Design the padding for the backrest of a gym bench. It is glued to a plywood board 923 × 288 mm with 27 mm corner radii. A 1 mm vinyl cover is stretched over it, and the covered top must lie 41 mm above the board.

The lower end needs care. With backrest and seat both fully raised, the seat's top face cuts across it. At the level of the covered top it takes 22 mm off the end, measured from the cover's outer face, and this shrinks to nothing at the board.

Users lie on it with heavy weights, up to 400 kg in all, and must not feel the board. The cover must not crease or wear through at the edges. We make 2,000 a year.

The cover takes 1 mm of the 41, so the foam is 40 mm thick. It is firm polyurethane, since soft foam would let a heavily loaded user down onto the board.

The plan follows the board, 923 × 288 mm with 27 mm corners, so the cover runs smoothly from foam to wood.

The lower end is bevelled. It starts flush with the board and has drawn back 24 mm at the top of the foam. This keeps the covered pad just clear of the raised seat and leaves the board its full length.

All top edges are rounded to 10 mm, because vinyl stretched over a sharp edge wears through there first. The piece is moulded, so the bevel and the rounding come out of the mould and nobody trims them by hand.

The model, in FreeCAD:

```python
"""Back cushion. It lies on the board's top face, which is at z = 19; z = 0 is the underside of the covered pad."""

import math

import FreeCAD as App
import Part
from FreeCAD import Vector

PAD = 60
PAD_WIDTH = 290
PAD_CORNER = 28
BACK_LENGTH = 925
BACK_BEVEL = 25
VINYL = 1
BOARD = 18
FOAM = PAD - BOARD - 2 * VINYL
FOAM_EDGE = 10

radius = PAD_CORNER - VINYL
x = BACK_LENGTH / 2 - VINYL - radius
y = PAD_WIDTH / 2 - VINYL - radius
z = VINYL + BOARD

arcs = []
for i, (cx, cy) in enumerate([(x, y), (-x, y), (-x, -y), (x, -y)]):
    circle = Part.Circle(Vector(cx, cy, z), Vector(0, 0, 1), radius)
    arcs.append(Part.ArcOfCircle(circle, i * math.pi / 2, (i + 1) * math.pi / 2))

outline = []
for i, arc in enumerate(arcs):
    following = arcs[(i + 1) % 4]
    outline.append(arc.toShape())
    outline.append(Part.LineSegment(arc.EndPoint, following.StartPoint).toShape())
plan = Part.Face(Part.Wire(outline))

# above the board the bevel shortens the pad at its lower end, toward -X
slant = Vector(BACK_BEVEL, 0, FOAM + VINYL).normalize() * PAD
bevel = plan.extrude(slant)

cushion = plan.extrude(Vector(0, 0, FOAM)).common(bevel).Solids[0]
top = max(cushion.Faces, key=lambda face: face.CenterOfMass.z)
result = cushion.makeFillet(FOAM_EDGE, top.Edges)

Part.show(result)
```
